A welded machine frame has three pairs of upright legs, each a 40 mm square box tube, with 564 mm clear between the facing sides of a pair. This member ties a pair together, once at the bottom and once at the top, so 720 are needed a year. The upper ones carry a table and its equipment, 90 kg over three members; allow for half of that in the middle of one. Pads 30 mm square are welded on top, and at the front a flat bar is welded across the member, whose face must be flush with the legs' there. The frame is powder-coated after welding and stands indoors.

I use 40 × 40 × 2 box tube, to match the legs' outside: its faces then lie flush for the front bar, and a 30 mm pad sits on it with room for a weld. Under 440 N in the middle the moment is 440 × 564 / 4 = 62 N m. With its rounded corners the section modulus is about 3,470 mm³, so the stress is 18 MPa, and the sag is about 0.1 mm. S235 is ample and welds easily.

The piece is sawn square to 564 mm. Welding closes both ends against the legs, so the heated air needs a way out: a 4.5 mm hole through one wall. It goes on the underside, a third of the way along, where the moment from a middle load is two thirds of its peak.

The model, in build123d:

```python
"""Cross tube, drawn upright with one end on z = 0; the face towards -y is its underside in the frame."""

import math
from functools import cache
from build123d import *

WIDTH = 650
DEPTH = 900
SHEET = 1.5
TUBE = 40
TUBE_WALL = 2
STUD_BASE = 1.5
LEG_XS, LEG_YS = (SHEET + STUD_BASE + TUBE / 2, WIDTH - SHEET - STUD_BASE - TUBE / 2), (45, DEPTH / 2, DEPTH - 45)
TABLE_Z = 835
TABLE_T = 15
PAD_T = 12
FRAME_LOW = 115
FRAME_TOP = TABLE_Z - TABLE_T - PAD_T
X, Y, Z = Vector(1, 0, 0), Vector(0, 1, 0), Vector(0, 0, 1)
ADD, CUT, UPRIGHT = Mode.ADD, Mode.SUBTRACT, (Align.CENTER, Align.CENTER, Align.MIN)


def at(point, way=Z, across=None):
    """A place whose z points along way."""
    return Plane(origin=point, z_dir=way, x_dir=across or (Y if abs(Vector(way).X) > 0.9 else X)).location


def holes(d, points, way, depth):
    with Locations(*[at(p, way) for p in points]):
        Cylinder(d / 2, depth, align=UPRIGHT, mode=CUT)


def outline(corners):
    """A face in XY through corners (u, v) or (u, v, radius)."""
    points, runs = [Vector(*c[:2]) for c in corners], []
    for k, (p, c) in enumerate(zip(points, corners)):
        if len(c) == 2:
            runs.append([p])
            continue
        a, b = (points[k - 1] - p).normalized(), (points[(k + 1) % len(points)] - p).normalized()
        half = math.acos(a.dot(b)) / 2
        runs.append([p + a * (c[2] / math.tan(half)), p + (a + b).normalized() * (c[2] / math.sin(half) - c[2]), p + b * (c[2] / math.tan(half))])
    edges = []
    for run, following in zip(runs, runs[1:] + runs[:1]):
        if len(run) == 3:
            edges.append(Edge.make_three_point_arc(*run))
        if (following[0] - run[-1]).length > 1e-6:
            edges.append(Edge.make_line(run[-1], following[0]))
    return Face(Wire(edges))


def oblong(us, vs, r=0):
    us, vs = (s if isinstance(s, tuple) else (-s / 2, s / 2) for s in (us, vs))
    return outline([(u, v, r) if r else (u, v) for u, v in ((us[0], vs[0]), (us[1], vs[0]), (us[1], vs[1]), (us[0], vs[1]))])


def prism(face, axis, span, mode=ADD):
    """Extrudes a section along an axis: across "x" it is drawn in (y, z), across "y" in (x, z), across "z" in (x, y)."""
    low, high = span if isinstance(span, tuple) else (-span / 2, span / 2)
    plane, way = {"x": (Plane.YZ.offset(low), X), "y": (Plane.XZ.offset(-low), Y), "z": (Plane.XY.offset(low), Z)}[axis]
    extrude(plane * face, amount=high - low, dir=way, mode=mode)


CROSS_L, SIDE_L, LEG_L = LEG_XS[1] - LEG_XS[0] - TUBE, LEG_YS[1] - LEG_YS[0] - TUBE, FRAME_TOP - FRAME_LOW
TUBES = {"frame_leg": (TUBE, TUBE, TUBE_WALL, LEG_L), "cross_tube": (TUBE, TUBE, TUBE_WALL, CROSS_L), "side_tube": (TUBE, TUBE, TUBE_WALL, SIDE_L),
         "wall_stiffener": (20, 20, 1.5, 850), "roof_stiffener": (20, 20, 1.5, 590), "cover_stiffener": (50, 25, 1.5, 1280)}


def box_tube(w, h, wall, length):
    prism(oblong(w, h, 2 * wall), "z", (0, length))
    prism(oblong(w - 2 * wall, h - 2 * wall, wall), "z", (0, length), CUT)


@cache
def make_cross_tube():
    with BuildPart() as tube:
        box_tube(*TUBES["cross_tube"])
        holes(4.5, [(0, -TUBE / 2, CROSS_L / 3)], Y, TUBE_WALL)  # vent for welding
    return tube.part


result = make_cross_tube()
```
